- Purpose: slide under an opponent and lead it up to a horizontal blade. It hangs freely and rests on the floor by its own weight.
- Datum: the pivot axis, an M4 bolt 12.5 mm above the floor.
- It swings in a nylon nose, in a slot 3.6 mm wide whose back face is 8.2 mm behind the pivot.
- A pocket of the same width runs on to 12.7 mm behind the pivot; its floor is 2 mm below the pivot and its roof 6.5 mm above.
- Travel: 8° down and 22° up from rest, stopped by the nose at both ends.
- The blade's underside passes 11.5 mm above the pivot, and the tip must stay below it.
- Reach: the tip about 38 mm ahead of the pivot.
- Load: a 100 N shove rearwards at the tip. Scraping on arena floors.
- Six a year.

A thin edge that scrapes the floor and takes shoves has to be hard, so I cut it from 3 mm wear steel at 450 HB. That leaves 0.3 mm each side in the slot. A laser gives the whole outline, stops included. The pivot is cut small and reamed to 4.2 mm, to swing freely on the bolt.

The toe is 0.6 mm high at its front edge. Behind it the arm is slim, 1.8 mm deep at its thinnest: 100 N along it is 100/(1.8 x 3) = 19 MPa in compression. Bending adds several times that, which this steel still carries.

Both stops are flats, so the nylon isn't met by a corner. One flat meets the slot's back face at 8° down. A heel reaches into the pocket and lands flat on its floor at 22° up. The tip is then 3.4 mm above the pivot's height, 8 mm below the blade. Tumbling takes off the burrs.

The model, in build123d:

```python
"""Fork."""

from math import cos, radians, sin
from build123d import *

PIVOT_X = -48.2
PIVOT_Z = 12.5
FORK_T = 3
FORK_HOLE = 4.2
FORK_SLOT_X = -40
FORK_RANGE = (-8, 22)
LEDGE_Z = 10.5


def corners(sketch, *points):
    """The sketch's vertices nearest to the points."""
    return [sketch.vertices().sort_by_distance((*point, 0))[0] for point in points]


def fork_plan():
    """About the pivot. A flat meets the back of the slot as the tip drops, and the heel lands on the nose's ledge as it rises"""
    down, up = [radians(angle) for angle in FORK_RANGE]
    flat = [((FORK_SLOT_X - PIVOT_X - z * sin(down)) / cos(down), z) for z in (-9.5, -3)]
    heel = [(x, (LEDGE_Z - PIVOT_Z + x * sin(up)) / cos(up)) for x in (7.2, 11.9)]
    with BuildSketch() as plan:
        Polygon((-38.5, -PIVOT_Z), (-1, -10.7), *flat, *heel, (11.2, 4.6), (7.5, 5), (5, 6.8), (-3.5, 6.8), (-6.8, 3.5), (-5.2, -6.3), (-30.8, -10.3), (-31.1, -9),
                (-38.5, 0.6 - PIVOT_Z), align=None)
        fillet(corners(plan, heel[0]), 0.8)
        fillet(corners(plan, (-5.2, -6.3)), 1)
        fillet(corners(plan, (-30.8, -10.3)), 0.4)
    return plan.sketch


with BuildPart() as fork:
    extrude(fork_plan(), FORK_T)
    Hole(FORK_HOLE / 2)

result = fork.part
```
